This is the soft face of a small hold-down clamp, pressing on finished parts without marking them, and 8,000 are wanted a year. It sits on the flat head of an M5 spindle, 8.5 mm across and 2.0 mm thick, and must never come off it; the clamp's body may be as near as 5.7 mm to the spindle's axis. It takes up to 900 N in coolant mist, with 6.9 bar of air and the spindle at its nearest setting, and at 413 N it may give no more than about 0.3 mm, because the clamp's locking travel is short.

The pad has to be soft to the work but stiff under load. I use hard neoprene, 80 Shore A, with only 1.2 mm between the spindle head and the work. At 900 N that layer sees 900 / 56.7 mm² = 15.9 MPa. I estimate about 2,000 N/mm, so 0.2 mm at 413 N, to be tested. At 900 N the same stiffness gives 0.45 mm, over a third of the layer, so the test must also show that the rubber neither splits nor stays flattened at that load.

To keep it on, the rubber is moulded and cured round the head, with about 1 mm at the sides and 1.8 mm behind. A pushed-on cap could be pulled off by sticky work.

The pad is 5.0 mm high and widens from 10.2 mm at the face to 11.0 mm at the back. That gives draft towards the mould's parting line and stays inside the 5.7 mm limit. The face's edge is rounded by 0.8 mm. The gate mark lies in a 0.1 mm recess, so it doesn't stand proud of the face. Under load the rubber closes the recess, and the mark then presses no harder than the face round it.

CAD program (OpenSCAD, mm):

```openscad
// Pad. Hard neoprene, moulded over the spindle's head; its face is on z = 0.

$fn = 96;

M5 = 5;
M5_PITCH = 0.8;
SPINDLE_HEAD_D = 8.5;
SPINDLE_HEAD_H = 2.0;
PAD_D = 11.0;
PAD_FACE_D = 10.2;
PAD_HEIGHT = 5.0;
PAD_EDGE_R = 0.8;
PAD_FLOOR = 1.2;  // rubber over the head: about 2000 N/mm, stiff enough for the toggle to lock its rated force
GATE_D = 0.8;  // the mould's mark in the pad's face
GATE_DEPTH = 0.1;
LEAD_IN = 0.3;
eps = 0.01;

module rounded(r) {
    offset(r = r) offset(delta = -r) children();
}

// The origin is under the head.
module spindle() {
    shank_top = PAD_HEIGHT - PAD_FLOOR - SPINDLE_HEAD_H + eps;

    rotate_extrude()
        intersection() {
            translate([-SPINDLE_HEAD_D / 2, -SPINDLE_HEAD_H])
                rounded(LEAD_IN) square([SPINDLE_HEAD_D, SPINDLE_HEAD_H]);
            translate([0, -SPINDLE_HEAD_H - 1])
                square([SPINDLE_HEAD_D, SPINDLE_HEAD_H + 2]);
        }
    // the rolled thread runs out under the head
    translate([0, 0, -eps])
        cylinder(h = M5_PITCH + 2 * eps, d = M5 - 0.65 * M5_PITCH);
    translate([0, 0, M5_PITCH])
        cylinder(h = shank_top - M5_PITCH, d = M5);
}

module pad_body() {
    // the flank runs on to twice the height, so that only the face's edge is rounded
    far_r = PAD_D - PAD_FACE_D / 2;

    difference() {
        rotate_extrude()
            intersection() {
                rounded(PAD_EDGE_R)
                    polygon([
                        [-PAD_FACE_D / 2, 0],
                        [PAD_FACE_D / 2, 0],
                        [far_r, 2 * PAD_HEIGHT],
                        [-far_r, 2 * PAD_HEIGHT]
                    ]);
                translate([0, -1]) square([PAD_D, PAD_HEIGHT + 1]);
            }
        translate([0, 0, -eps])
            cylinder(
                h = GATE_DEPTH + eps,
                r1 = GATE_D / 2 + eps,
                r2 = GATE_D / 2 - GATE_DEPTH
            );
    }
}

difference() {
    pad_body();
    translate([0, 0, PAD_FLOOR + SPINDLE_HEAD_H]) spindle();
}
```
